The connection box of a motor is opened whenever a cable is changed, often by technicians in a hurry. This lid closes its rear end against dust and splashes. Coordinates in mm from the motor's axis, y up.

- Box outline: 48 wide at y −23 with R16 corners, 42 wide at y 38 with R4 corners, straight sides.
- The lid lies in a recess that follows this outline 1.2 inside it and is 6 deep.
- On the recess floor, a rubber gasket 1.6 wide runs along the edge. It stands 0.25 proud and must be pressed flush.
- Four M3 screws at (±17, 31) and (±14, −14), each with a 3 high head on a sealing ring 5.5 across and 0.5 thick. Nothing may stand out past the box's end.
- 1,000 a year.

The depth decides the thickness. Of the 6 mm recess, screw heads take 3 mm and sealing rings 0.5, which leaves 2.5 mm for the lid. I use all of it, because the gasket pushes back between the screws and a stiffer plate presses it more evenly.

A flat plate needs no tool: it is laser cut from 5052 sheet, which stands up to splashes without a coating, then tumbled to take off the edge.

The outline is 1.4 mm inside the box's, so it drops into the recess with 0.2 mm of play all round. That is enough to keep it from jamming, and it still covers the gasket. It gives no hold, though: the lid's face lies 3.5 mm below the box's end, and neither a finger nor a screwdriver gets into a 0.2 mm gap. With the screws out, a small wire hook through an upper screw hole draws the lid out.

The four holes are 3.4 mm for M3 screws, and the 5.5 mm rings cover them with about 1 mm to spare all round. They are drilled in a jig, so their walls and edges are clean where the rings seal. The upper ones keep 1.2 mm of metal to the lid's side.

CAD program (CadQuery, mm):

```python
"""Cover."""

import cadquery as cq

AXIS_HEIGHT = 23
CLEAR = {2: 2.2, 2.5: 2.7, 3: 3.4}
BOX_TOP = 38
BOX_TOP_HALF = 21
BOX_FOOT_HALF = 24
BOX_TOP_R = 4
BOX_FOOT_R = 16
BOX_RIM = 1.2
COVER_T = 2.5
COVER_PLAY = 0.2
UPPER_TIES = [(17, 31), (-17, 31)]
LOWER_TIES = [(14, -14), (-14, -14)]
COVER_INSET = BOX_RIM + COVER_PLAY


cover = (
    cq.Workplane("XY")
    .polyline(
        [
            (-BOX_FOOT_HALF, -AXIS_HEIGHT),
            (BOX_FOOT_HALF, -AXIS_HEIGHT),
            (BOX_TOP_HALF, BOX_TOP),
            (-BOX_TOP_HALF, BOX_TOP),
        ]
    )
    .close()
    .offset2D(-COVER_INSET)
    .extrude(COVER_T)
    .edges("|Z and <Y")
    .fillet(BOX_FOOT_R - COVER_INSET)
    .edges("|Z and >Y")
    .fillet(BOX_TOP_R - COVER_INSET)
    .faces(">Z")
    .workplane(origin=(0, 0, 0))
    .pushPoints(UPPER_TIES + LOWER_TIES)
    .hole(CLEAR[3])
)

result = cover
```
